Needed: 200,000 a year of the wheel-side cover of a small greased gearbox, through which the gears can be seen. Sizes in mm from the axle line and the seam, x forward.

1. Three 1.5 pins stand fixed in the opposite half at (−8.33, 3.4), (−13.0, −3.4) and (−20.25, 0). They end 8.0, 6.8 and 6.7 above the seam, may be 0.5 longer, and their spacing varies by about 0.1. Steady them. Their gears end at 6.6, 4.7 and 3.1.
2. The axle's bearing is 7.6 outside and runs from 7.4 to 11.4 above the seam, with a 0.8 flange at its inner end and flats 8.0 apart. It carries 51 N, and 200 N in a knock.
3. The wheel's hub begins at 11.9.
4. Two M3 bolts pass through at x −23.8, y ±8.75.
5. Four 1.6 × 14 screws at (−27.6, ±8.3) and (5, ±8.3) need 6 beyond the seam.
6. The motor lies on the seam, front at x −30.05 with a boss 5.8 × 2.3, 18 high and 10 over flats, with a 4 × 2.4 window 7 behind its front.
7. The opposite half, whose outline the cover must meet, spans x −30 to 7.8 and y ±11.25, with nose corners of radius 3 and a collar 12 long and 20.2 high round the motor. It has a tongue 0.55 × 0.6 inside its wall.

Clear ABS shows the gears, and at this volume a mould parted at the seam pays. Walls are 1.2 mm.

The opposite half already fixes the pins, so gripping them here would fight its spacing. Two seats are round, 1.56 mm. The third is a slot of 1.56 × 1.66 mm along x, which takes up the scatter in length. All are 0.6 mm deeper than the nominal pin, so the longest one still fits.

The bearing reaches 2 mm past the 9.4 mm outer face, so a boss 10.4 mm across surrounds it, with a rounded root. It stops 0.5 mm short of the wheel's hub. The bearing's bore is 7.52 mm, a 0.08 mm press, with a rib beside each flat.

Screw heads sink 1.4 mm, which puts their seats 8 mm above the seam and leaves 6 mm of screw for the other half. A groove 0.6 mm wide takes the tongue. A lug enters the motor's window.

The holes for the M3 bolts narrow from 3.4 mm at the seam to 3.2 mm at the outer face. A bolt may measure 2.98 mm, so 3.0 mm there would leave it 0.02 mm, less than a moulded hole varies. The same bolts pass through the opposite half, whose designer is asked for holes of the same size. Between the holes and the cover's sides 0.8 mm of wall is left.

The part in CadQuery (millimetres):

```python
"""Outer half."""

from math import radians, sqrt, tan
import cadquery as cq

DRAFT = 0.6
TAPER = tan(radians(DRAFT))
BOX_H, BOX_T = 22.5, 18.8
NOSE, REAR = 7.8, -30.0  # from the axle
HALF_T = BOX_T / 2
WALL = 1.2
FLOOR = HALF_T - WALL
ROOT_R = 0.4  # inside corners of mouldings
NOSE_R, REAR_R, EDGE_R = 3.0, 0.8, 0.6
COLLAR_L, COLLAR_H, COLLAR_T, COLLAR_R = 12.0, 20.2, 12.2, 1.0
SEAT_PLAY = 0.05  # a side, round the motor
MOUNT_X, MOUNT_PITCH, MOUNT_D, MOUNT_TUBE_D = -23.8, 17.5, 3.2, 5.1  # M3 bolts pass freely even at the outer face, where the holes are narrowest
SCREW_X, SCREW_PITCH, SCREW_POST_D = -27.6, 16.6, 4.0
NOSE_SCREW_X, NOSE_POST_D = 5.0, 4.8  # two more screws keep the seam shut at the axle
SCREW_CLEAR = 1.8
HEAD_SEAT_D, HEAD_SEAT_DEPTH = 3.15, 1.4
LAP_W, LAP_H, LAP_PLAY = 0.55, 0.6, 0.05
PIN_D = 1.5
PIN_L = 14
PIN_BOSS_D = 4.2
PIN_CORE_D = 1.0
PIN_ROOM = 0.6  # over a pin's end in the outer half; it takes the longest pin of ISO 2338
PIN_PLAY, PIN_TRAVEL, PIN_LEAD = 0.06, 0.1, 0.2  # in the outer half; the crown's pin stands in a slot that points between the other two
LINER_FLANGE_T = 0.8
LINER_LAND = 0.2
LINER_GRIP = 0.08
STOP_L, STOP_W, STOP_H, STOP_PLAY = 3.6, 1.0, 0.6, 0.05  # ribs beside a liner's flats keep it from turning
AXLE_BOSS_D, AXLE_BOSS_H = 10.4, 2.0  # carries the outer liner toward the wheel, in line with the wheel's stem
END_PLAY = 0.15
LEAD_IN = 0.3
MODULE = 0.5
WHEEL_TEETH = 24
CROWN_PINION_TEETH = 8
SECOND_PINION_TEETH = 9
THIRD_PINION_TEETH = 12
ZIGZAG = 3.4  # the second and third pin stand so far to either side of the middle
THIRD_WHEEL = (1.0, 3.0)
OUTPUT_WHEEL = (3.6, 6.4)
PINION_OVERHANG = 0.2
SECOND_HUB_TOP = 4.7
SHOULDER_FACE = FLOOR - LINER_FLANGE_T - END_PLAY
OUTER_LINER = (7.6, SHOULDER_FACE + END_PLAY, HALF_T + AXLE_BOSS_H)
MOTOR_AT = REAR - SEAT_PLAY
CAN_D = 18.0
CAN_FLATS = 10.0
CAN_CORNER_R = 1.6
CAN_T = 0.4
BOSS_D = 5.8
WINDOW_AT = -7.0
WINDOW_L = 4.0
WINDOW_W = 2.4
WINDOW_R = 0.5
LUG_H = 0.45


def centres(teeth):
    """Centre distance of a pinion and its wheel."""
    return MODULE * (teeth + WHEEL_TEETH) / 2


THIRD_PIN = cq.Vector(-sqrt(centres(THIRD_PINION_TEETH) ** 2 - ZIGZAG**2), ZIGZAG, 0)
SECOND_PIN = cq.Vector(THIRD_PIN.x - sqrt(centres(SECOND_PINION_TEETH) ** 2 - (2 * ZIGZAG) ** 2), -ZIGZAG, 0)
CROWN_PIN = cq.Vector(SECOND_PIN.x - sqrt(centres(CROWN_PINION_TEETH) ** 2 - ZIGZAG**2), 0, 0)
# pin, its foot, top of its gears, travel of its seat
SPINDLES = ((CROWN_PIN, -7.3, THIRD_WHEEL[1] + PINION_OVERHANG, PIN_TRAVEL),
            (SECOND_PIN, -7.2, SECOND_HUB_TOP, 0.0),
            (THIRD_PIN, -6.0, OUTPUT_WHEEL[1] + PINION_OVERHANG, 0.0))


def pair(x, pitch):
    return [(x, pitch / 2), (x, -pitch / 2)]


MOUNTS = pair(MOUNT_X, MOUNT_PITCH)
REAR_SCREWS, NOSE_SCREWS = pair(SCREW_X, SCREW_PITCH), pair(NOSE_SCREW_X, SCREW_PITCH)


def placed(body, points):
    """Copies of a body at some points of the seam plane."""
    return cq.Workplane("XY").pushPoints(points).eachpoint(lambda loc: body.val().moved(loc))


def turned(points, rounds=()):
    """A solid of revolution about z from (radius, z) corners; rounds: (index, radius) of those that are rounded."""
    section = cq.Sketch().polygon([*points, points[0]]).reset()
    for index, radius in rounds:
        corner = cq.selectors.NearestToPointSelector((*points[index], 0))
        section = section.vertices(corner).fillet(radius).reset()
    return cq.Workplane("XZ").placeSketch(section).revolve(360, (0, 0, 0), (0, 1, 0))


def drafted(d, start, end):
    """A boss or core pin on z, d across at its free end and wider toward its start."""
    return turned([(0, start), (d / 2 + abs(end - start) * TAPER, start), (d / 2, end), (0, end)])


def boss(d, face):
    """A boss that hangs from the housing's floor, with a rounded root."""
    root = d / 2 + (FLOOR - face) * TAPER
    return turned([(0, FLOOR + 0.1), (root + 2 * ROOT_R, FLOOR + 0.1), (root + 2 * ROOT_R, FLOOR), (root, FLOOR), (d / 2, face), (0, face)], rounds=((3, ROOT_R),))


def seat(d, mouth, floor, lead=LEAD_IN):
    """A plain bore on z with a lead-in at its mouth."""
    way = 1 if floor > mouth else -1
    return turned([(0, mouth), (d / 2 + lead, mouth), (d / 2, mouth + way * lead), (d / 2, floor), (0, floor)])


MOTOR_PLANE = cq.Plane(origin=(MOTOR_AT, 0, 0), xDir=(0, 0, 1), normal=(1, 0, 0))


def box_outline(inset=0.0):
    outline = (
        cq.Sketch()
        .push([((NOSE + REAR) / 2, 0)])
        .rect(NOSE - REAR - 2 * inset, BOX_H - 2 * inset)
        .reset()
        .vertices(">X")
        .fillet(NOSE_R - inset)
        .reset()
    )
    if not inset:
        outline = outline.vertices("<X").fillet(REAR_R).reset()
    return outline


def box_block(inset, height, taper=0):
    """The box's outline, raised from the seam."""
    return cq.Workplane("XY").placeSketch(box_outline(inset)).extrude(height, taper=taper)


def housing_skin():
    """The outside of one half, standing on its seam."""
    skin = box_block(0.0, HALF_T, DRAFT).faces(">Z").edges().fillet(EDGE_R)
    length = COLLAR_L + WALL / 2
    collar = (
        cq.Workplane("XY")
        .center(REAR - COLLAR_L + length / 2, 0)
        .rect(length, COLLAR_H)
        .extrude(COLLAR_T / 2, taper=DRAFT)
        .faces(">Z")
        .edges("|X")
        .fillet(COLLAR_R)
    )
    return skin.union(collar)


def motor_seat():
    """The cradle for the can and its boss, less the lug that stands in the can's window."""
    can_d, can_flats = CAN_D + 2 * SEAT_PLAY, CAN_FLATS + 2 * SEAT_PLAY
    depth = COLLAR_L + WALL
    flats = cq.Workplane(MOTOR_PLANE).workplane(offset=WALL / 2).rect(can_flats, can_d + 1).extrude(-depth)
    can = (
        cq.Workplane(MOTOR_PLANE)
        .workplane(offset=WALL / 2)
        .circle(can_d / 2)
        .extrude(-depth)
        .intersect(flats)
        .edges("|X")
        .fillet(CAN_CORNER_R + SEAT_PLAY)
    )
    # the can's end wall is drafted
    end_plane = cq.Plane(origin=(REAR, 0, BOSS_D / 2 - CAN_T), xDir=(0, 1, 0), normal=(1, 0, TAPER))
    can = can.intersect(cq.Workplane(end_plane).rect(2 * BOX_H, 2 * BOX_H).extrude(-2 * COLLAR_L))
    motor_boss = cq.Workplane(MOTOR_PLANE).circle(BOSS_D / 2 + SEAT_PLAY).extrude(WALL + 0.5)
    lead = cq.Solid.makeCone(BOSS_D / 2 + 0.5, BOSS_D / 2, 0.5, cq.Vector(MOTOR_AT, 0, 0), cq.Vector(1, 0, 0))
    lug = (
        cq.Workplane("XY", origin=(MOTOR_AT + WINDOW_AT, 0, CAN_FLATS / 2 + SEAT_PLAY))
        .rect(WINDOW_L - 2 * SEAT_PLAY, WINDOW_W - 2 * SEAT_PLAY)
        .extrude(-LUG_H)
        .edges("|Z")
        .fillet(WINDOW_R)
    )
    return can.union(motor_boss).union(cq.Workplane(obj=lead)).cut(lug)


def housing_shell():
    """What both halves share: walls, corner posts, motor cradle and mounting holes."""
    room = box_block(WALL, FLOOR, DRAFT).faces(">Z").edges().fillet(ROOT_R)
    posts = (
        cq.Workplane("XY")
        .workplane(offset=FLOOR)
        .pushPoints(pair((REAR + MOUNT_X) / 2, SCREW_PITCH + SCREW_POST_D))
        .rect(MOUNT_X - REAR, 2 * SCREW_POST_D - 0.4)
        .extrude(-FLOOR, taper=DRAFT)
        .union(placed(drafted(MOUNT_TUBE_D, FLOOR, 0), MOUNTS))
        .union(placed(drafted(NOSE_POST_D, FLOOR, 0), NOSE_SCREWS))
        .intersect(box_block(WALL / 2, FLOOR))
    )
    return (
        housing_skin()
        .cut(room)
        .union(posts)
        .cut(motor_seat())
        .cut(placed(drafted(MOUNT_D, 0, HALF_T), MOUNTS))
    )


def pin_seat(d, mouth, shoulder, travel=0.0):
    """A seat for a pin, round or a slot along x; beyond its shoulder the boss is cored out down to the wall."""
    if travel:
        width = d + 2 * PIN_LEAD
        hole = (
            cq.Workplane("XY")
            .workplane(offset=mouth)
            .slot2D(travel + width, width)
            .extrude(PIN_LEAD, taper=45)
            .faces(">Z")
            .wires()
            .toPending()
            .extrude(shoulder - mouth - PIN_LEAD)
        )
    else:
        hole = seat(d, mouth, shoulder, lead=PIN_LEAD)
    if shoulder < FLOOR:
        hole = hole.union(drafted(PIN_CORE_D, shoulder, FLOOR))
    return hole


def lap(width, height):
    """The strips along the inside of the seam, on both sides and across the nose."""
    rear_end = MOUNT_X + MOUNT_TUBE_D / 2 + 1 - width
    rear = cq.Workplane("XY").center(rear_end - BOX_H / 2, 0).rect(BOX_H, 2 * BOX_H).extrude(height)
    side = NOSE_POST_D + 2 - 2 * width
    corners = cq.Workplane("XY").pushPoints(NOSE_SCREWS).rect(side, side).extrude(height)
    return box_block(WALL - width, height).cut(box_block(WALL, height)).cut(rear).cut(corners)


def liner_stops(d, face, end):
    """A rib beside each flat of a liner's flange; its chamfer turns the flange into line as it is pressed home."""
    top = face + LINER_FLANGE_T - STOP_H
    pitch = d + 2 * (LINER_LAND + STOP_PLAY) + STOP_W
    return (
        cq.Workplane("XY")
        .box(STOP_L, STOP_W, FLOOR - top + 0.1, centered=(True, True, False))
        .edges("|X and <Z and <Y")
        .chamfer(LEAD_IN)
        .translate((0, pitch / 2, top))
        .mirror("XZ", union=True)
    )


def liner_seat(d, face, end):
    return seat(d - LINER_GRIP, face + LINER_FLANGE_T, end, lead=0.2)


def make_outer_half():
    """The wheel's side of the gearbox, standing on its seam."""
    half = housing_shell()
    for pin, foot, gear_top, travel in SPINDLES:
        mouth = gear_top + END_PLAY
        half = half.union(boss(PIN_BOSS_D, mouth).translate(pin))
        half = half.cut(pin_seat(PIN_D + PIN_PLAY, mouth, foot + PIN_L + PIN_ROOM, travel).translate(pin))
    boss_r, boss_top = AXLE_BOSS_D / 2, HALF_T + AXLE_BOSS_H
    root_r = boss_r + AXLE_BOSS_H * TAPER
    axle_boss = turned([(0, HALF_T - 0.1), (root_r + 2 * ROOT_R, HALF_T - 0.1), (root_r + 2 * ROOT_R, HALF_T), (root_r, HALF_T), (boss_r, boss_top), (0, boss_top)],
                       rounds=((3, ROOT_R), (4, LEAD_IN)))
    screws = REAR_SCREWS + NOSE_SCREWS
    return (
        half.union(axle_boss)
        .union(liner_stops(*OUTER_LINER))
        .cut(liner_seat(*OUTER_LINER))
        .cut(placed(drafted(SCREW_CLEAR, 0, HALF_T), screws))
        .cut(placed(drafted(HEAD_SEAT_D, HALF_T, HALF_T - HEAD_SEAT_DEPTH), screws))
        .cut(lap(LAP_W + LAP_PLAY, LAP_H + END_PLAY))
    )


result = make_outer_half()
```
